- Pivot between a robot's knee rod and the lever that bends its shin. The rod swings through 120°.
- Datum: the shin's middle plane.
- Two lever cheeks, each 10 mm thick, with inner faces at −21 and +21 mm and reamed 12.01 mm holes in line.
- The rod's eye is 10 mm thick, from +10.5 to +20.5 mm, with a bronze bush of 12.03 mm bore.
- Rod force: up to 8 kN, push or pull, across the pin.
- The pin goes in as the two cheeks are brought together, and must then stay in by itself. The rod must keep its place along it.
- The thigh's walls pass 42 mm from the middle plane on both sides.
- Dry, indoors. 20 a year.

The rod sits off centre, so the nearer cheek takes 8 × 41.5 / 52 = 6.4 kN. The pin's largest bending moment is about 61 N m, inside the rod's eye. On a 12 mm journal that makes 360 MPa. Soft stainless would yield, so the pin is turned from tempered 42CrMo4 bar and zinc plated.

Both journals are 11.975 mm, a running fit in cheeks and bush. Between them the body is 14 mm thick, from −21 to +10 mm. Its one end cannot enter the inner cheek. Its other end stops the rod 0.5 mm from its nominal place, and the outer cheek does the same on the far side. So the rod and the pin hold each other between the cheeks, with no clip or thread in the pin.

The pin is 62 mm long and ends flush with the cheeks' outer faces.

The part in CadQuery (millimetres):

```python
"""Knee rod pin. Through both cheeks, along z, and captive between them; the rod rides between its shoulder and the outer one."""

import cadquery as cq

LEAD = 0.5  # lead-in chamfers
PLAY = 0.05
LARGE_OUT_Z = 12
WALL = 3
KNEE_FACE = -14
CRANK_BOSS = 12
ROD_PIN_D = 14
BUSH = (12, 16, 10)
SHIN_Y = 34
CHEEK_T = 10

CRANK_FACE = KNEE_FACE + LARGE_OUT_Z
ROD_Y = CRANK_FACE + CRANK_BOSS + 0.5
SHIN_IN = SHIN_Y - WALL
CHEEK_IN = SHIN_IN - CHEEK_T

r, body, eye = (BUSH[0] - PLAY / 2) / 2, ROD_PIN_D / 2, ROD_Y - 0.5
pin = (
    cq.Workplane("XZ")
    .polyline([
        (0, -SHIN_IN),
        (r - LEAD, -SHIN_IN),
        (r, LEAD - SHIN_IN),
        (r, -CHEEK_IN),
        (body, -CHEEK_IN),
        (body, eye),
        (r, eye),
        (r, SHIN_IN - LEAD),
        (r - LEAD, SHIN_IN),
        (0, SHIN_IN),
    ])
    .close()
    .revolve(360, (0, 0, 0), (0, 1, 0))
)

result = pin
```
